Behind a coil winder's head, the motor belt is guided by two idlers, each simply a ball bearing whose outer ring the belt runs on. This stud holds one bearing to the motor plate. Distances in mm from the plate's front face.

- Bearing 6201 (12 x 32 x 10) from 4 to 14. Its inner ring stands still and is 18.4 across; the outer ring begins at 18.8 and turns at 4,300 rpm.
- A loose spacer, 4 long, 12.1 bore and 17 outside, lies between bearing and plate.
- An M6 x 20 screw comes from behind, through a 1.6 washer and the 8 thick plate. On one idler it stands in a slot, for tightening the belt, so clamping alone must hold the stud.
- Full motor torque adds 1.27 N m/25.5 mm = 50 N to the belt's pull.
- Two per machine: 300 a year.

Clamping alone has to hold the idler, so the screw's whole force must reach the plate through the bearing and spacer. The stud therefore stops 0.5 short of the plate. If it touched, it would take the force itself and leave the inner ring loose.

A head 17 across and 2 thick presses on the inner ring. It covers most of that ring's 18.4 and stays clear of the turning outer ring, which begins at 18.8.

The journal is ground to 12.005, a light press in the bearing, so the two stay together as one piece when the idler is taken off to change the belt.

The stud is tapped M6 right through. Of the 20 mm screw, 20 - 1.6 - 8 - 0.5 = 9.9 mm engages, more than one and a half times its diameter. Free-cutting steel suits a small part that is turned, tapped and ground 300 times a year. It is blackened.

The model, in OpenSCAD:

```openscad
// Idler stud.

$fn = 96;
eps = 0.01;

// ISO 15
B6201_bore = 12;
B6201_wide = 10;
JOURNAL_FIT = 0.005;
IDLER_SPACER_outside = 17;
IDLER_SPACER_thick = 4;

z0 = 0.5;
edge = 0.4;  // the chamfer of both ends
hole_r = 3;

shoulder = IDLER_SPACER_thick + B6201_wide;
top = shoulder + 2;

// Revolves a closed profile of (diameter, z) about z.
module turned(profile) {
    rotate_extrude()
        polygon([for (p = profile) [p[0] / 2, p[1]]]);
}

module stud() {
    journal = B6201_bore + JOURNAL_FIT;
    head = IDLER_SPACER_outside;
    turned([
        [0, z0],
        [journal - 2 * edge, z0],
        [journal, z0 + edge],
        [journal, shoulder],
        [head, shoulder],
        [head, top - edge],
        [head - 2 * edge, top],
        [0, top]
    ]);
}

difference() {
    stud();
    translate([0, 0, z0 - eps])
        cylinder(r = hole_r, h = top - z0 + 2 * eps);
}
```
